Job: cover the axle screw in the side wheel of a pool robot, and let a service man get at it again with a flat blade.

The datum is the wheel's axis and outer face. The wheel has a round recess there, 29.2 mm across at the face, 29 mm across at its floor and 6.5 mm deep. The recess floor is 3 mm thick. It has two opposite windows, each 6.6 mm wide, that run from 11.9 to 14.4 mm from the axis. In the recess sits the head of the axle sleeve, 19 mm across, with its top 3.8 mm below the face. It stands still while wheel and cap turn at about 55 rpm, so nothing may touch it.

Outward, with the wheel in the middle of its end play, there is 3 mm of room before the part sticks out past the robot's body. It lives in chlorinated water and sun. We need 100,000 a year.

Sun and chlorine point to ASA. Injection moulding lets the cap carry its own clips, so it needs no screw.

It is a shallow dome 32 mm across, which overlaps the recess by 1.4 mm all round. It is 2.4 mm high in the middle, inside the 3 mm allowed. A low ring under it centres it in the recess.

Two clips, 6 mm wide, go down through the windows and hook under the recess floor. Each barb catches by 0.5 mm. Bending a clip that far over the 8.8 mm below the ring, at 1.5 mm thick, strains it by 1.5 x 1.5 x 0.5 / 8.8² = 1.5%, which ASA stands. The barb's holding face is sloped, so the cap lets go when it is levered up.

The outer faces are rounded about the wheel's axis, to a radius of 14.3 mm on the clips and 14.9 mm on the barbs. Flat ones wouldn't fit the round recess: their corners would lie 14.6 mm from the axis, where the recess has only 14.5 mm at its floor. The wall would keep the clips bent, and on the way in it would push the barbs back by 0.7 mm, which strains them by 2.1%, too much for ASA. Rounded, the barbs bend by no more than 0.5 mm, and catch by that much in their middle and by 0.2 mm at their ends.

The rim lies flat on the wheel, which alone would leave the blade no way in. So the rim has a notch in its underside, in line with one clip, 8 mm wide, 0.8 mm high and as deep as the 1.4 mm overlap. It takes a blade 0.6 mm thick.

The clips stay 12.8 mm or more from the axis, over 3 mm clear of the still sleeve head. Their barbs are undercuts, so the mould has a slide on each side.

The model, in build123d:

```python
"""Wheel cap."""

from build123d import *

ENDS = (0, 180)
WHEEL_W = 29
HUB_WALL = 3
CAP_R, RECESS_D, RECESS_Z, CLIP_W = 16, 29, 8, 6
PRY_W, PRY_H, PRY_L = 8, 0.8, 1.4  # notch for a blade 0.6 thick


def section(points, plane=Plane.XZ):
    """A closed outline through (u, v) points; a third number rounds that corner."""
    with BuildSketch(plane) as outline:
        Polygon(*[p[:2] for p in points], align=None)
        for u, v, radius in (p for p in points if len(p) == 3):
            fillet(outline.vertices().sort_by_distance((u, v, 0))[0], radius)
    return outline.sketch


def turned(*angles):
    """Places about the upright axis."""
    return Locations(*[Rot(0, 0, angle) for angle in angles])


seat, catch = RECESS_D / 2 - 0.2, RECESS_Z - HUB_WALL - 0.1 - WHEEL_W / 2
blank = section([(seat - 1.5, 0.5), (seat - 1.1, catch - 2.4), (CAP_R, catch - 2.4), (CAP_R, 0.5)])
outside = section([(0, 0.5), (0, catch - 2.4), (seat - 0.3, catch - 2.4), (seat + 0.6, catch - 0.7), (seat + 0.6, catch - 0.35), (seat, catch + 0.1), (seat, 0.5)])
with BuildPart() as clip:  # its sloped barb lets go when the cap is levered off
    extrude(blank, CLIP_W / 2, both=True)
    revolve(outside, Axis.Z, mode=Mode.INTERSECT)  # round about the wheel's axis, as the recess is
with BuildPart() as cap:
    revolve(section([(0, 2.4), (CAP_R - 6, 2.2, 60), (CAP_R, 1.5, 0.8), (CAP_R, 0), (seat - 0.05, 0), (seat - 0.1, -1.2), (seat - 1.3, -1.2), (seat - 1.4, 0), (0, 0.3)]), Axis.Z)
    with turned(*ENDS):
        add(clip.part)
    with Locations((CAP_R, 0, 0)):  # the blade goes in here, in line with one clip
        Box(2 * PRY_L, PRY_W, 2 * PRY_H, mode=Mode.SUBTRACT)

result = cap.part
```
